The doors of a foamed cabinet hang on hinge parts screwed to sheet only 0.76 thick. Something behind the sheet must take the threads. One design should serve all six places on a counter, or 12,000 a year.

Three places hold a lower bracket, 4.8 thick, by two M5 x 12 screws, 15 apart; at one of them the sheet is doubled. The hinge pin stands about 35 out from the sheet on the two outer brackets, and a door weighs about 3.3 kg. The other three places hold an upper pin by a single M5 stud, which may run on into the foam.

The part is bonded to the sheet's hidden side and then surrounded by rigid foam, so nobody can reach it again. The narrowest place is a post 31.5 wide inside, with the pair of holes centred across it. Doors open all day, and moisture may follow the screws in.

Nobody can replace a stripped thread inside the foam, so the part is a solid stainless 304 plate, 6.35 mm thick. After bracket and sheet, a 12 mm screw has 12 - 4.8 - 0.8 = 6.4 mm left and uses the full thickness. Where the sheet is doubled, about 5.7 mm is left.

The two M5 holes are 15 apart. An upper pin uses one of them, which saves a second part. At 29 wide the plate enters the 31.5 post. It is 60 long, with the holes 8 from one end, and the long tail spreads the bracket's pull over more sheet and foam.

The outline is laser cut with 3 mm corners. The holes are then drilled, countersunk and tapped in a jig. The countersink is 6 mm wide, on the side where the screws enter, and leads them into a thread nobody can see.

The model, in CadQuery:

```python
"""Tapping plate."""

import cadquery as cq

BLOCK = 6.35
STUD_D = 5
STUD_SINK = 6
BRACKET_W = 29
HINGE_PITCH = 15
TAPPING_L = 60
tapped = True

plate = (
    cq.Workplane("XY")
    .center(0, TAPPING_L / 2 - 8)
    .rect(BRACKET_W, TAPPING_L)
    .extrude(BLOCK)
    .edges("|Z")
    .fillet(3)
)
if tapped:
    plate = (
        plate.faces("<Z")
        .workplane(origin=(0, 0, 0))
        .pushPoints([(-HINGE_PITCH / 2, 0), (HINGE_PITCH / 2, 0)])
        .cskHole(STUD_D, STUD_SINK, 90)
    )

result = plate
```
